When a hard shot enters the goal of a foosball table, it must not bounce back out onto the field. This piece sits behind the goal and sends the ball down into the return below; 300 are needed a year. Take the sill's top as height zero and the back of the goal wall as depth zero. The mouth is 200 mm wide and 76 mm high. The end wall's inner face is at depth 62 mm, and a cover closes the space at height 91 mm; the piece can be fixed to both. Below the sill the space is open for the ball to drop. The ball is 35 mm across, weighs 24 g and arrives at up to 10 m/s, mostly rolling, sometimes at an angle. The piece can be glimpsed through the goal and should look dark.

A ball that hits the upright end wall comes straight back, so the face it meets must overhang. I lean it 30 degrees from upright. A ball without spin then leaves at about 60 degrees below the horizontal, but a rolling ball's topspin makes it climb: where it grips the face, it leaves at only about 37 degrees. It strikes with its centre 32 mm behind the sill's edge, and by the time it has come back to the goal wall it has dropped 11 mm. Its centre is then still 7 mm above the sill, so it meets the sill's back edge, which throws it back at the face. Now it has little spin left, leaves at about 60 degrees and falls into the return.

A 45 degree face would throw it down more steeply, but at this height it would be 88 mm thick, and there are only 62. At 30 degrees the piece is 52 mm thick at the top and 4 mm at its lower lip, which leaves 58 mm for the ball to fall through.

It is 84 mm high and 320 mm long, 60 mm past the mouth on each side for oblique shots. One bevelled section in beech comes off the saw, is painted black except on its back and top, and is glued by these bare faces to the end wall and the cover.

The model, in CadQuery:

```python
"""Deflector. Its origin is the middle of its top back edge, at depth 62 and height 91 mm; y runs toward the goal, z up."""

from math import radians, tan
import cadquery as cq

DEFLECTOR_L, DEFLECTOR_H, DEFLECTOR_LIP, DEFLECTOR_LEAN = 320, 84, 4, 30
DEFLECTOR_T = DEFLECTOR_LIP + round(DEFLECTOR_H * tan(radians(DEFLECTOR_LEAN)))
DEFLECTOR_SECTION = [(0, -DEFLECTOR_H), (DEFLECTOR_LIP, -DEFLECTOR_H), (DEFLECTOR_T, 0), (0, 0)]

deflector = (
    cq.Workplane("YZ")
    .polyline(DEFLECTOR_SECTION)
    .close()
    .extrude(DEFLECTOR_L / 2, both=True)
)

result = deflector
```
